- By turning this part, the operator feeds a grinder's cross slide 115 mm. The slide must stay put when the handwheel is let go.
- Distances are from the bed's front face.
- Behind it: the slide's bronze nut, M16x1 and 62 mm long, works between 271 and 448 mm. On the way there is a 22 mm bore, from 100 to 217. The bed's rear wall is at 467.
- In front: a fixed wall from 9 to 22 mm, with a 15 mm bore for the shaft, has a thrust bearing 51102 on each side, 15 bore and 9 high, in 28 mm recesses. Then come a dial, 15 bore, from 31 to 66, and a 140 mm handwheel, 12 bore, whose hub runs from 66 to 90 and has an M6 set screw at 73.
- Load: 300 N along the axis, either way. Give under load should stay below one dial line, 0.01 mm. End play must be adjustable from the front.
- Yearly need: 60.

The thread runs from 262 to 452 mm behind the bed's face, which covers the nut's whole path with 9 and 4 mm to spare. Its lead angle is only 1 / (π x 15.4), or 1.2°, so the slide can't drive it back.

Between thread and bearings the shaft is 13 mm. That is below the thread's root, so the threading tool runs out freely. With the nut furthest away it stretches 300 x 386 / (210,000 x 133) = 0.004 mm, less than half a dial line.

A 24 mm collar bears on the rear bearing and fits its 28 mm recess. In front of it a 14.94 mm journal carries bearings and dial. It stops 1 mm short of the handwheel, so a lock nut on the M10 end can take up the play through wheel, dial and bearings. If the wheel met a shoulder first, the play would stay. A flat under the wheel's set screw keeps the wheel from slipping.

It is turned from C45 bar.

CAD program (build123d, mm):

```python
"""Cross screw."""

import math
from dataclasses import dataclass
from functools import cache
from build123d import *

X, Y, Z, ORIGIN = Vector(1, 0, 0), Vector(0, 1, 0), Vector(0, 0, 1), (0, 0, 0)
CUT = Mode.SUBTRACT
FEED_THREAD = (-452, -262)
FEED_WHEEL_Z = 66
FEED_D = 16
FEED_JOURNAL_D = 15
WHEEL_SEAT_D = 12
JOURNAL_PLAY = 0.06
HANDWHEEL_HUB = 24


def facing(place, way):
    """A frame at place whose z points along way."""
    way = Vector(way)
    return Plane(origin=place, x_dir=Y if abs(way.X) > 0.5 else X, z_dir=way).location


def block(xs, ys, zs, mode=Mode.ADD, r=0):
    """A box between the given limits; r rounds its upright edges."""
    with BuildSketch(Plane.XY.offset(min(zs))) as plan:
        with Locations((sum(xs) / 2, sum(ys) / 2)):
            Rectangle(abs(xs[1] - xs[0]), abs(ys[1] - ys[0]))
        if r:
            fillet(plan.vertices(), r)
    extrude(plan.sketch, abs(zs[1] - zs[0]), dir=Z, mode=mode)


def figure(plane, outline):
    """A sketch through corners of (u, v), or (u, v, size): a positive size rounds the corner, a negative one chamfers it."""
    with BuildSketch(plane) as section:
        with BuildLine():
            Polyline([p[:2] for p in outline], close=True)
        make_face()
        for u, v, size in (p for p in outline if len(p) == 3 and p[2]):
            corner = section.vertices().sort_by_distance((u, v, 0))[0]
            if size > 0:
                fillet(corner, size)
            else:
                chamfer(corner, -size)
    return section.sketch


def turned(profile, at=ORIGIN, way=Z, mode=Mode.ADD, arc=(0, 360)):
    """A closed outline of (r, z) revolved about way."""
    frame = Plane(facing(at, way) * Rot(0, 0, arc[0]))
    revolve(figure(Plane(frame.origin, frame.x_dir, -frame.y_dir), profile), Axis(frame.origin, frame.z_dir), arc[1] - arc[0], mode=mode)


def threaded(d, pitch, tip, shoulder, r=0):
    """The outline of an outside thread, with z rising: a chamfer at its tip and a relief, whose corners r rounds, before its shoulder."""
    way, deep = math.copysign(1, shoulder - tip), round(0.7 * pitch, 1)
    relief = shoulder - way * 2 * pitch
    outline = [(d / 2 - deep, tip), (d / 2, tip + way * deep), (d / 2, relief), (d / 2 - deep, relief, r), (d / 2 - deep, shoulder, r)]
    return outline if way > 0 else outline[::-1]


def boss(d, places, way, length, mode=Mode.ADD):
    with Locations(*[facing(p, way) for p in places]):
        Cylinder(d / 2, length, align=(Align.CENTER, Align.CENTER, Align.MIN), mode=mode)


def drill(d, places, way, depth):
    boss(d, places, way, depth, CUT)


def hexagon(flats, place, way, length, mode=Mode.ADD):
    with BuildSketch(Plane(facing(place, way))) as section:
        RegularPolygon(flats / 2, 6, major_radius=False)
    extrude(section.sketch, length, dir=way, mode=mode)


def both(half, middle=0):
    return middle - half, middle + half


CAP_HEAD = {3: (5.5, 2.5), 4: (7, 3), 5: (8.5, 4), 6: (10, 5), 8: (13, 6), 10: (16, 8)}  # head, key
CLEARANCE = {3: 3.4, 3.5: 4, 4: 4.5, 5: 5.5, 6: 6.6, 8: 9, 10: 11, 12: 13.5}
HEXAGON = {4: (7, 3.2, 2.8), 5: (8, 4.7, 3.5), 6: (10, 5.2, 4), 8: (13, 6.8, 5.3), 10: (16, 8.4, 6.4), 12: (18, 10.8, 7.5), 16: (24, 14.8, 10)}  # flats, nut, head
ROUND_HEAD = {3: (5.6, 2.4), 3.5: (6.6, 2.9), 4: (8, 3.1), 5: (9.5, 2.75), 6: (10.5, 3.3), 8: (14, 4.4)}


@cache
def make_screw(kind, d, length):
    with BuildPart() as screw:
        if kind == "TAPPING":
            turned([(0, 0), (d / 2, 0), (d / 2, 0.8 * d - length), (0.35, -length), (0, -length)])
        else:
            turned([(0, 0), (d / 2, 0), (d / 2, 0.5 - length), (d / 2 - 0.5, -length), (0, -length)])
        if kind == "ISO4762":
            head, key = CAP_HEAD[d]
            turned([(0, 0), (head / 2, 0), (head / 2, 0.9 * d), (0.45 * head, d), (0, d)])
            hexagon(key, (0, 0, d), -Z, 0.55 * d, CUT)
        elif kind == "ISO4017":
            hexagon(HEXAGON[d][0], ORIGIN, Z, HEXAGON[d][2])
        elif kind == "ISO4026":
            hexagon(d / 2, ORIGIN, -Z, 0.5 * d, CUT)
        else:
            head, high = ROUND_HEAD[d]
            rim = (0.15 if kind == "ISO7380" else 0.45) * high
            turned([(0, 0), (head / 2, 0), (head / 2, rim), (0.38 * head, (rim + 2 * high) / 3), (0.22 * head, high), (0, high)])
            hexagon(0.6 * d, (0, 0, high), -Z, 0.6 * high, CUT)
    return screw.part


@dataclass
class Screws:
    """A pattern of like screws: places are under the heads, way is where the shanks point."""
    kind: str
    d: float
    length: float
    places: list
    way: Vector

    def moved(self, frame):
        """The same screws as seen from another frame."""
        return Screws(self.kind, self.d, self.length, [(frame * Pos(p)).position for p in self.places], (frame * Pos(self.way)).position - frame.position)

    @property
    def hole(self):
        return CLEARANCE[self.d]

    @property
    def counterbore(self):
        return math.ceil(CAP_HEAD[self.d][0] + 1)

    @property
    def tips(self):
        return [Vector(p) + self.way * self.length for p in self.places]

    def clear(self, sink=0, depth=None, corner=0):
        drill(self.hole, self.places, self.way, depth or self.length)
        for place in self.places if sink else ():
            turned([(0, 0), (self.counterbore / 2, 0, corner), (self.counterbore / 2, sink), (0, sink)], place, -self.way, CUT)

    def tap(self, beyond=3):
        drill(round(0.77 * self.d, 1) if self.kind == "TAPPING" else self.d, self.places, self.way, self.length + beyond)

    def at(self, frame=Location()):
        return [frame * facing(p, -self.way) * make_screw(self.kind, self.d, self.length) for p in self.places]

    def under(self, frame, grip, piece):
        """A nut or washer on each shank, grip from the head."""
        return [frame * facing(Vector(p) + self.way * grip, self.way) * piece for p in self.places]

    @property
    def name(self):
        return f"{self.kind} {'' if self.kind == 'TAPPING' else 'M'}{self.d:g}x{self.length:g}"


SET = "ISO4026"
HANDWHEEL_SCREW = Screws(SET, 6, 16, [(0, -21, 7)], Y)
JOURNAL_R, WHEEL_SEAT_R = (FEED_JOURNAL_D - JOURNAL_PLAY) / 2, (WHEEL_SEAT_D - JOURNAL_PLAY) / 2


def wheel_thread(seat):
    """Tip and shoulder of the M10 beyond a handwheel that sits at seat."""
    return seat + HANDWHEEL_HUB + 14, seat + HANDWHEEL_HUB - 4


def wheel_end(seat):
    """The outline of a feed screw's end, whose lock nut sets the end play."""
    tip, shoulder = wheel_thread(seat)
    return [(WHEEL_SEAT_R, shoulder, -0.5), *threaded(10, 1.5, tip, shoulder), (0, tip)]


def wheel_flat(seat):
    """The limits of the flat under a handwheel's set screw."""
    return both(6), (-7, -5), both(5, seat + HANDWHEEL_SCREW.places[0][2])


tip, end = FEED_THREAD
with BuildPart() as screw:
    turned([(0, tip), (FEED_D / 2, tip, -1.5), (FEED_D / 2, end), (6.5, end + 1.5), (6.5, -10, 2), (12, -10, -0.5), (12, 0), (JOURNAL_R, 0), (JOURNAL_R, FEED_WHEEL_Z - 1, -0.5), (WHEEL_SEAT_R, FEED_WHEEL_Z - 1),
            *wheel_end(FEED_WHEEL_Z)])
    block(*wheel_flat(FEED_WHEEL_Z), CUT)

result = screw.part
```
